A robot arm stands on a square steel column, and the column must bolt to a machine's deck. This part joins the two.

Requirements, from the column's axis:

- Column: 350 mm square outside, 10 mm wall, permanently joined to the upper face.
- Deck: flat, with four M16 bolts at ±193 mm in both directions. Their heads are 24 mm across and sit on this part. With the 12 mm deck between, 45 mm bolts must still reach 17 mm into the threads below.
- Load: a tilting moment of 4.5 kN m when the arm brakes from full speed, in any direction.
- A hex key must reach each bolt beside the column.
- Indoor shop floor, painted with the column.
- 60 a year.

This is a flat plate with holes, so it is laser-cut from S235 and welded to the column. The bolt length leaves 45 − 12 − 17 = 16 mm, and I use all of it.

The moment pulls on two bolts with 4.5 / 0.386 = 11.7 kN, or 5.8 kN each. They sit 18 mm outside the column's face, which bends the plate with 210 N m. Over the full width that is 12 MPa. Tilted diagonally, one bolt takes 4.5 / 0.546 = 8.2 kN at 30 mm from the column's corner, or 50 MPa in the 117 mm of plate there.

The plate is 426 mm square, 20 mm past each bolt's centre, and its corners are rounded by 20 mm about the same centres. The heads keep 8 mm from the edge. The holes are 18 mm, to take up weld distortion. A 260 mm opening inside the column saves 6.7 kg and still leaves the weld fully backed.

The model, in OpenSCAD:

```openscad
// Pedestal foot.

$fn = 192;
eps = 0.01;

PEDESTAL_FOOT = 426;
PEDESTAL_PLATE = 16;
PEDESTAL_BOLTS = corners(193, 193);

function corners(x, y) = [[x, y], [-x, y], [-x, -y], [x, -y]];

module rounded(width, height, radius) {
    offset(r = radius)
        square([width - 2 * radius, height - 2 * radius], center = true);
}

// Holes through the plate at each place.
module bore(places, d) {
    for (at = places)
        translate([at[0], at[1], -eps])
            cylinder(d = d, h = PEDESTAL_PLATE + 2 * eps);
}

module pedestal_foot() {
    difference() {
        linear_extrude(PEDESTAL_PLATE)
            rounded(PEDESTAL_FOOT, PEDESTAL_FOOT, 20);
        bore([[0, 0]], 260);
        bore(PEDESTAL_BOLTS, 18);
    }
}

pedestal_foot();
```
